Under each bow fairlead we need a cross beam below the deck, the forward one of a pair 400 mm apart.

Measure from the centreline and from the deck's underside. Inboard the beam ends on a fore-and-aft girder, 20 mm thick and 500 mm deep, whose outboard face is 3,360 mm out. Outboard it ends on the ship's side, whose inside is 5,185 mm out at the deck and comes in 70 mm per metre downward. It also comes in 370 mm per metre forward; the 5,185 mm is at the beam's fore face. The deck plate lies on top, and the fairlead's stand is welded to it above the pair.

A mooring line can pull with 113 kN at 1.2 m above the deck. It may turn in the fairlead, so the pull can act athwartships and fore-and-aft together. Damp, salty air. Two a year, one to each side.

The two pulls load the beam differently. Athwartships, 113 kN × 1.2 m = 136 kNm is shared by the pair, 68 kNm each. Fore-and-aft, the same moment becomes a couple of 136 / 0.4 = 340 kN up on one beam and down on the other; girder and side hold the beam's ends up but hardly clamp them, so over 1.8 m that is at most 340 × 1.8 / 4 = 153 kNm.

I make the beam as deep as the girder, 500 mm, so that their lower edges meet. In 20 mm plate the section modulus is 20 × 500² / 6 = 833,000 mm³, which gives 82 + 184 = 266 MPa before the deck helps. S355 yields at 345 MPa in this thickness, so it carries that.

So a plain plate does, cut to shape and welded to girder, side and deck. It is about 1,825 mm long at the top and 1,790 mm at the bottom, because its outer end follows the side's slope. That end is cut square to the plate, so it meets the side at the fore face and stands 7 mm off at the aft face; the weld fills this wedge from aft. It needs no flange and no holes.

CAD program (build123d, mm):

```python
"""Fairlead beam 2. In the finished plate X runs outboard from the centreline and Y up from the ship's base line; the deck's underside is at Y = 7985."""

from functools import cache
from build123d import *

CUT, KEEP = Mode.SUBTRACT, Mode.INTERSECT
FAR = 100000
WEB = 15
DECK = 15
CAP = 20
KEEL = 20
FIT = 0.1
HALF = 7400
BASE = KEEL
BILGE_Y, BILGE_Z = 1300, 1650  # the bottom rises straight from the edge of a flat keel to the chine
BOW_START, STEM = 57200, 78900
BOW_R = ((STEM - BOW_START) ** 2 + HALF ** 2) / (2 * HALF)
PAINT_LINE = 8500
KNUCKLE = 11300
RIM = 12000
BULB, KNEE_Z = 500, 3200
STRAKES = {  # bottom z and how far the bow lies forward there, then the same at the top
    "forefoot": (BASE, -4500, 2000, BULB),
    "bulb": (2000, BULB, 2300, BULB),
    "shelf": (2300, BULB, KNEE_Z, -1000),
    "flare": (KNEE_Z, -1000, PAINT_LINE, 0),
    "band": (PAINT_LINE, 0, KNUCKLE, 0),
}
CHEEK_AFT, CHEEK_IN = 0.35, 0.4  # lean of the hood's cheeks, per mm of height
CHEEK_WAY, ROOF_WAY = (-CHEEK_AFT, -CHEEK_IN, 1), (-1.8, 0.23, 1)  # the straight lines of cheek and roof. Both rise from the knuckle, and they run into each other within 12 degrees
HOOD_PEAK = (72200, 15750)
STERN_Z, RUN_R, DUCKTAIL, DUCKTAIL_Z = 1700, 90000, 600, 2700
FRAME = 2080
STERN_BULKHEAD, BATTERY_BULKHEAD, STACK_FRAME, ROOM_WALL, AFT_BUTT, BOW_BUTT = (k * FRAME for k in (3, 5, 7, 8, 11, 27))
DECK_GIRDER = 500
MAIN_DECK = 8000
ARMS = {"aft": (4900, -3700), "fore": (67500, 3050)}  # x and y of the two mooring arms; the middle of the girder that the beam ends on lies FOUNDATION outboard of the fore one
FOUNDATION = 300
FAIRLEAD_BEAMS = (69050, 69450)


def between(x0=-FAR, x1=FAR, z0=-FAR, z1=FAR, y0=-FAR):
    return Solid.make_box(x1 - x0, FAR - y0, z1 - z0, Plane((x0, y0, z0)))


def plan_solid(z, shift, way):
    """The deck line at height z, drawn out along way."""
    with BuildPart() as body:
        with BuildSketch(Plane.XY.offset(z)):
            with BuildLine():
                Polyline((STEM + shift, 0), (-HALF, 0), (-HALF, HALF), (BOW_START + shift, HALF))
                TangentArc((BOW_START + shift, HALF), (STEM + shift, 0), tangent=(1, 0))
            make_face()
        extrude(amount=Vector(way).length, dir=way)
    return body.part


@cache
def envelope():
    """What bilge, stern and transom leave of the hull."""
    with BuildPart() as body:
        with BuildSketch(Plane.XZ):
            with BuildLine():
                Polyline((AFT_BUTT, BASE), (FAR, BASE), (FAR, 2 * RIM), (0, 2 * RIM), (0, DUCKTAIL_Z), (-DUCKTAIL, STERN_Z), (STERN_BULKHEAD, STERN_Z))
                RadiusArc((STERN_BULKHEAD, STERN_Z), (AFT_BUTT, BASE), -RUN_R)
            make_face()
        extrude(amount=2 * HALF, both=True)
        with BuildSketch(Plane.YZ):
            Polygon((BILGE_Y, BASE), (BILGE_Y, -BILGE_Z), (3 * HALF, -BILGE_Z), (3 * HALF, BILGE_Z), (HALF, BILGE_Z), align=None)
        extrude(amount=2 * FAR, both=True, mode=CUT)
    return body.part


@cache
def strake_solid(name):
    z0, shift0, z1, shift1 = STRAKES[name]
    return plan_solid(z0, shift0, (shift1 - shift0, 0, z1 - z0)) & envelope()


@cache
def hood_solids():
    """Cheek and roof. Both are drawn out from the deck line's circle, so they meet in a plane through its centre."""
    centre, apart = Vector(BOW_START, HALF - BOW_R, KNUCKLE), Vector(CHEEK_WAY) - Vector(ROOF_WAY)
    seam = Plane(centre, z_dir=(Vector(CHEEK_WAY) + Vector(ROOF_WAY)).cross(apart.cross(Vector(0, 0, 1))))
    rise = HOOD_PEAK[1] + CAP - KNUCKLE
    with BuildPart() as cheek:
        add(plan_solid(KNUCKLE, 0, Vector(CHEEK_WAY) * rise))
        split(bisect_by=seam, keep=Keep.BOTTOM)
        add(between(x0=0, y0=0), mode=KEEP)
    with BuildPart() as roof:
        with BuildSketch(Plane(centre)):
            Circle(BOW_R)
        extrude(amount=Vector(ROOF_WAY).length * rise, dir=ROOF_WAY)
        split(bisect_by=seam)
        add(between(x0=0, y0=0), mode=KEEP)
    return cheek.part, roof.part


@cache
def half_hull():
    return Part() + [strake_solid(name) for name in STRAKES] + hood_solids()


def whole(half, plane):
    """The section of both halves, as a sketch."""
    with BuildSketch() as section:
        add(half)
        mirror(about=plane)
    return section.sketch


@cache
def station(x):
    """The hull's section at x, in y and z."""
    plane = Plane.YZ.offset(x)
    return whole([plane.to_local_coords(f) for f in (Face.make_rect(FAR, FAR, plane) & half_hull()).faces()], Plane.YZ)


def frame_section(x):
    """The section that a frame ending at x fills: that of its narrower face."""
    return station(x + 3 * FIT if x > BOW_BUTT else x - WEB - 3 * FIT if x < AFT_BUTT else AFT_BUTT + FRAME)


def area(u0, u1, v0, v1, mode=Mode.ADD, r=0):
    with Locations(((u0 + u1) / 2, (v0 + v1) / 2)):
        RectangleRounded(abs(u1 - u0), abs(v1 - v0), r, mode=mode) if r else Rectangle(abs(u1 - u0), abs(v1 - v0), mode=mode)


OUTER_DECK_GIRDER = ARMS["fore"][1] + FOUNDATION
UNDER_MAIN = MAIN_DECK - DECK
x = FAIRLEAD_BEAMS[1]

with BuildPart() as plate:
    with BuildSketch():
        add(frame_section(x))
        area(OUTER_DECK_GIRDER + CAP / 2, HALF, UNDER_MAIN - DECK_GIRDER, UNDER_MAIN, KEEP)
    extrude(amount=CAP, dir=(0, 0, 1))

result = plate.part
```
